A model beam engine needs a wheel to carry its crank past the two dead centres and even out its turning.

Distances are along the shaft from the inner face of the outer bearing:

- The shaft is 10.94 mm across, with a flat 4.9 mm from its axis, from 0.5 to 8.5 mm.
- The eccentric's end face is at 29.6 mm.
- The bearing's pedestal reaches out to 6 mm, at all radii beyond 18 mm.
- The plinth lies 94 mm below the shaft's axis.
- Speed is 60 to 200 rpm, and slow running matters most, so use the room for inertia.
- Peak torque at the hub is 2.6 N·m.
- Pupils see it and turn it by hand to start the engine.
- 100 a year; castings are available, dies are not.

Inertia grows fastest with radius, so the wheel takes nearly all the height there is: 177.8 mm across, 5 mm clear of the plinth. The rim is 16 mm wide and about 12.4 mm deep. It weighs about 0.74 kg and stores 0.10 J at 60 rpm and 1.1 J at 200 rpm, so slow running will still be uneven.

Grey iron, sand cast, suits the number and puts the weight in the rim. Six round spokes, tapering from 9.5 to 8 mm and flared where they meet the rim, draw from a mould parted at mid-width. Rim, hub faces and bore are then turned. All four edges of the rim are broken by 0.4 mm. The two inner ones need it as much as the outer, because pupils' fingers curl round them and facing the rim alone would leave them sharp.

The hub is 28.5 mm long and fills the gap between bearing and eccentric with about 0.5 mm at each end. It stands 11.5 mm out of the rim on the bearing's side. The M4 thread for the screw on the shaft's flat sits there, so its drill and tap pass 5.5 mm clear of the rim.

The model, in CadQuery:

```python
"""Flywheel. z = 0 is the middle of the rim's width, 20 mm from the outer bearing's inner face, and +Z points to that bearing."""

from math import radians, tan
import cadquery as cq

DRAFT = 1.5
STOCK = 2
EDGE = 0.4
SHAFT_D = 11
WHEEL_D = 177.8
RIM_D = 153
RIM_T = 16
SPOKES = 6
SPOKE_ROOT, SPOKE_TIP, SPOKE_FLARE = 9.5, 8, 14
WHEEL_HUB, WHEEL_BACK, WHEEL_FRONT, WHEEL_SCREW = 26, 9, 19.5, 15.5  # the hub is long enough for drill and tap to pass the rim


def turned(*outline):
    """A solid round Z, from its outline of (diameter, z)."""
    return (
        cq.Workplane("XZ")
        .polyline([(d / 2, z) for d, z in outline])
        .close()
        .revolve(360, (0, 0, 0), (0, 1, 0))
    )


def radial_hole(d, reach, z):
    """A hole or thread along +X, from the bore out to reach."""
    return cq.Workplane("YZ", origin=(0, 0, z)).circle(d / 2).extrude(reach)


def flywheel_casting():
    hub, rim, face, lean = WHEEL_HUB / 2, RIM_D / 2, RIM_T / 2 + STOCK, tan(radians(2 * DRAFT))
    outer, front, back = WHEEL_D / 2 + STOCK, WHEEL_FRONT + STOCK, WHEEL_BACK + STOCK

    root, tip = (hub + SPOKE_ROOT / 2, SPOKE_ROOT / 2), (rim - SPOKE_TIP, SPOKE_TIP / 2)
    shank = cq.Vector(*tip) - cq.Vector(*root)
    flare = cq.Edge.makeTangentArc(cq.Vector(*tip), shank, cq.Vector(rim, SPOKE_FLARE / 2))
    spoke = (
        cq.Workplane("XY")
        .moveTo(*tip)
        .lineTo(*root)
        .tangentArcPoint((hub - 2, SPOKE_FLARE / 2 - 1), relative=False)
        .lineTo(hub - 2, 0)
        .lineTo(rim + 1, 0)
        .lineTo(rim + 1, SPOKE_FLARE / 2)
        .lineTo(rim, SPOKE_FLARE / 2)
        .threePointArc(flare.positionAt(0.5).toTuple()[:2], tip)
        .close()
        .revolve(360, (0, 0, 0), (1, 0, 0))
    )

    wheel = turned((0, -back), (2 * (hub - back * lean), -back), (2 * hub, 0), (2 * (hub - front * lean), front), (0, front))
    for i in range(SPOKES):
        wheel = wheel.union(spoke.rotate((0, 0, 0), (0, 0, 1), (180 + 360 * i) / SPOKES))
    return wheel.union(
        turned(*[(2 * r, z) for r, z in ((rim - face * lean, 0), (rim, -face), (outer, -face), (outer + face * lean, 0), (outer, face), (rim, face))])
    )


edge, face, web = WHEEL_D - 2 * EDGE, RIM_T / 2, 2 * WHEEL_HUB
inside = RIM_D - 2 * STOCK * tan(radians(2 * DRAFT))  # where the turned faces meet the rim's cast inside; fingers curl round these edges
result = (
    flywheel_casting()
    .intersect(
        turned((SHAFT_D, -WHEEL_BACK), (web, -WHEEL_BACK), (web, -face), (inside - 2 * EDGE, 2 * EDGE - face), (inside + 2 * EDGE, -face),
               (edge, -face), (WHEEL_D, EDGE - face), (WHEEL_D, face - EDGE), (edge, face),
               (inside + 2 * EDGE, face), (inside - 2 * EDGE, face - 2 * EDGE), (web, face), (web, WHEEL_FRONT), (SHAFT_D, WHEEL_FRONT))
    )
    .cut(radial_hole(4, WHEEL_HUB, WHEEL_SCREW))
)
```
